This is the plate between a swivel castor and its spring suspension under a pallet truck. The castor's top plate, 4 mm thick, bolts up from below with four M8 screws at 60 mm along the truck and 80 mm across; its wheel trails 38 mm behind the swivel axis. Two upright guide posts, 22 mm thick, stand on the plate 65 mm before and behind that axis, each inside a spring of 34 mm outside diameter. On a floor bump the suspension reaches its stop, and the castor may then carry its full 3.9 kN. Toward the forks, a frame plate stands 95 mm from the axis. The truck runs on dry indoor floors; 50 are wanted each year.

The plate is a short beam between the posts with the castor in its middle. With the wheel trailing toward one post, that post takes 3.9 x 103 / 130 = 3.1 kN. At the castor's screws, 35 mm away, this bends a section 100 x 10 mm, less two holes, with about 78 MPa. S235 is enough.

Ten millimetres also lets me tap the castor's M8 threads in the plate itself, so no nuts have to be held on top. The posts get plain 9 mm holes, for screws from below.

At 168 mm long it ends 84 mm from the axis, short of the frame plate, and each spring has a full seat. The 30 mm corners take off metal that carries nothing. It is a flat laser-cut part, zinc plated because the springs would rub paint off.

CAD program (build123d, mm):

```python
"""Castor slide."""

from build123d import *

SIDES = (1, -1)
CLEAR = {3: 3.4, 4: 4.5, 5: 5.5, 6: 6.6, 8: 9.0, 10: 11.0, 12: 13.5}
CASTOR_AT = (-575, 290)
CASTOR_HOLES = (60, 80)
SLIDE = (168, 100, 10)
POST_SPAN = 130


def grid(du, dv):
    return [(a * du / 2, b * dv / 2) for a in SIDES for b in SIDES]


def cut_circles(points, d):
    with Locations(*points):
        Circle(d / 2, mode=Mode.SUBTRACT)


POSTS = [(CASTOR_AT[0] + side * POST_SPAN / 2, CASTOR_AT[1]) for side in SIDES]

with BuildPart() as plate:
    with BuildSketch():
        RectangleRounded(*SLIDE[:2], 30)
        cut_circles(grid(*CASTOR_HOLES), 8)
        cut_circles([(x - CASTOR_AT[0], 0) for x, _ in POSTS], CLEAR[8])
    extrude(amount=SLIDE[2])

result = plate.part
```
